- This wheel takes the drive in the third stage of a servo's gear train and passes it to the pinion on its own axis.
- Driven by: a pinion of 10 teeth, module 0.4, 20 degrees, shift +0.4, 9.2 mm away. Ratio 3.6:1.
- Sits on: a steel pinion end with 10 teeth of module 0.5, 20 degrees, shift +0.4, thinned by 0.015 mm for backlash, turned down to 5.4 mm across and 2.6 mm long. The end face must stand 0.1 mm proud of the wheel.
- Torque between the two: 1.1 N m at stall, in both directions.
- Room: 3.1 mm along the axis, between a turning gear and a fixed bush. A 6.5 mm shaft stands 10.75 mm from the axis.
- Runs in grease at about 330 rpm.
- Quantity: 20,000 a year.

Ratio and centres settle the teeth: 36 of module 0.4 with a shift of −0.4, 14.78 mm over the tips. That passes the neighbouring shaft by 0.11 mm.

The blank is a plain disc 2.5 mm thick, so it is turned from bar and hobbed straight through. With the 0.1 mm that the pinion stands proud, it leaves 0.5 mm of the axial room free. Tooth load is about 153 N, or 61 N per millimetre of width, and I case-harden 16MnCr5 for it.

A toothed hole, broached 0.01 mm smaller than the pinion's end, carries the torque by shape and not by friction alone. At a mean radius of 2.47 mm, 1.1 N m makes 445 N. Spread over ten flanks that is about 42 MPa. A 120-degree countersink leads the pinion in when the two are pressed together.

The part in FreeCAD (millimetres):

```python
"""Third wheel."""

import math
import FreeCAD as App
import Part
from FreeCAD import Vector


class Stage:
    def __init__(self, module, pinion, wheel, centres, face, backlash, topped):
        self.module = module
        self.pinion = pinion
        self.wheel = wheel
        self.centres = centres
        self.face = face
        self.backlash = backlash
        self.topped = topped


MESH_2 = Stage(0.3, 12, 49, 9.2, 1.5, 0.015, 0.05)
MESH_3 = Stage(0.4, 10, 36, MESH_2.centres, 2.5, 0.01, 0.1)
MESH_4 = Stage(0.5, 10, 33, 10.75, 4.5, 0.015, 0.1)  # the next stage: this wheel sits on its pinion
PRESSURE_ANGLE, SHIFT = 20, 0.4  # pinions are shifted out; each wheel takes the shift that its centres ask
SEAT_TIGHT = 0.01
SEAT_SINK = 120


def tan(degrees):
    return math.tan(math.radians(degrees))


def polar(r, a):
    return Vector(r * math.cos(a), r * math.sin(a), 0)


def pinion_of(mesh):
    return dict(module=mesh.module, teeth=mesh.pinion, shift=SHIFT, backlash=mesh.backlash, pressure_angle=PRESSURE_ANGLE, topped=mesh.topped)


def wheel_of(mesh):
    angle, teeth = math.radians(PRESSURE_ANGLE), mesh.pinion + mesh.wheel
    working = math.acos(mesh.module * teeth / 2 * math.cos(angle) / mesh.centres)
    both = (math.tan(working) - working - math.tan(angle) + angle) * teeth / 2 / math.tan(angle)
    return {**pinion_of(mesh), "teeth": mesh.wheel, "shift": round(both - SHIFT, 2)}


def tip_d(gear):
    return gear["module"] * (gear["teeth"] + 2 + 2 * gear["shift"]) - gear["topped"]


def root_d(gear):
    return gear["module"] * (gear["teeth"] - 2.5 + 2 * gear["shift"])


def seat_d(gear):
    """A pinion's teeth are turned down to this diameter where its wheel sits."""
    return round(gear["module"] * (gear["teeth"] + 0.8), 1)


def mouth_d(gear):
    """The countersink that leads those stubs into the wheel."""
    return seat_d(gear) + 0.1


def pilot_d(gear):
    """The drilled hole that a wheel is broached from; it clears the rounded roots of the pinion."""
    return math.ceil((root_d(gear) + 0.6 * gear["module"]) * 20) / 20


def flank(gear, low, top, steps):
    """Radius and half angle of an involute tooth, from the radius low up to the radius top."""
    m, z, angle = gear["module"], gear["teeth"], math.radians(gear["pressure_angle"])
    base = m * z / 2 * math.cos(angle)
    at_base = (math.pi / 2 + 2 * gear["shift"] * math.tan(angle) - gear["backlash"] / m) / z + math.tan(angle) - angle
    first, last = (math.sqrt(max((r / base) ** 2 - 1, 0)) for r in (low, top))
    rolls = [math.sqrt(first ** 2 + (last ** 2 - first ** 2) * k / steps) for k in range(steps + 1)]
    return [(low, at_base)] * (low < base) + [(base * math.hypot(1, t), at_base - t + math.atan(t)) for t in rolls]


def teeth(gear):
    """The outline of a spur gear with round roots; a tooth lies on +x."""
    root, pitch, steps = root_d(gear) / 2, 2 * math.pi / gear["teeth"], 4
    side = flank(gear, root + gear["module"] / 4, tip_d(gear) / 2, steps)
    (low, foot), (tip, land) = side[0], side[-1]
    tooth = []
    for way in (-1, 1):
        points = [polar(r, way * half) for r, half in side]
        if len(points) > steps + 1:
            tooth.append(Part.LineSegment(*points[:2]).toShape())
        curve = Part.BSplineCurve()
        curve.interpolate(points[-steps - 1:])
        tooth.append(curve.toShape())
    tooth.append(Part.Arc(polar(tip, -land), polar(tip, 0), polar(tip, land)).toShape())
    tooth.append(Part.Arc(polar(low, foot), polar(root, pitch / 2), polar(low, pitch - foot)).toShape())
    outline = [edge.rotated(Vector(0, 0, 0), Vector(0, 0, 1), math.degrees(k * pitch)) for k in range(gear["teeth"]) for edge in tooth]
    return Part.Face(Part.Wire(Part.sortEdges(outline)[0]))


def toothed_hole(gear):
    """Corners of the broached hole that takes a pinion's stub teeth."""
    side = flank(gear, pilot_d(gear) / 2 + 0.02, (seat_d(gear) - SEAT_TIGHT) / 2, 2)
    side = [(r, half - SEAT_TIGHT / 4 / r) for r, half in side]
    tip, land = side[-1]
    tooth = [(r, -half) for r, half in side] + [(tip, k * land / 2) for k in (-1, 0, 1)] + side[::-1]
    return [polar(r, 2 * math.pi * k / gear["teeth"] + a) for k in range(gear["teeth"]) for r, a in tooth]


def pinion_seat(mesh, top):
    """The broached hole for a pinion's stub teeth, countersunk where they enter."""
    gear = pinion_of(mesh)
    corners = toothed_hole(gear)
    hole = Part.Face(Part.makePolygon(corners + corners[:1])).extrude(Vector(0, 0, top))
    mouth = mouth_d(gear) / 2
    depth = mouth / 2 / tan(SEAT_SINK / 2)
    return hole.fuse(Part.makeCone(mouth / 2, mouth, depth, Vector(0, 0, top - depth)))


mesh = MESH_3
hub = MESH_4

wheel = teeth(wheel_of(mesh)).extrude(Vector(0, 0, mesh.face))
wheel = wheel.cut(pinion_seat(hub, mesh.face))

result = wheel
Part.show(result)
```
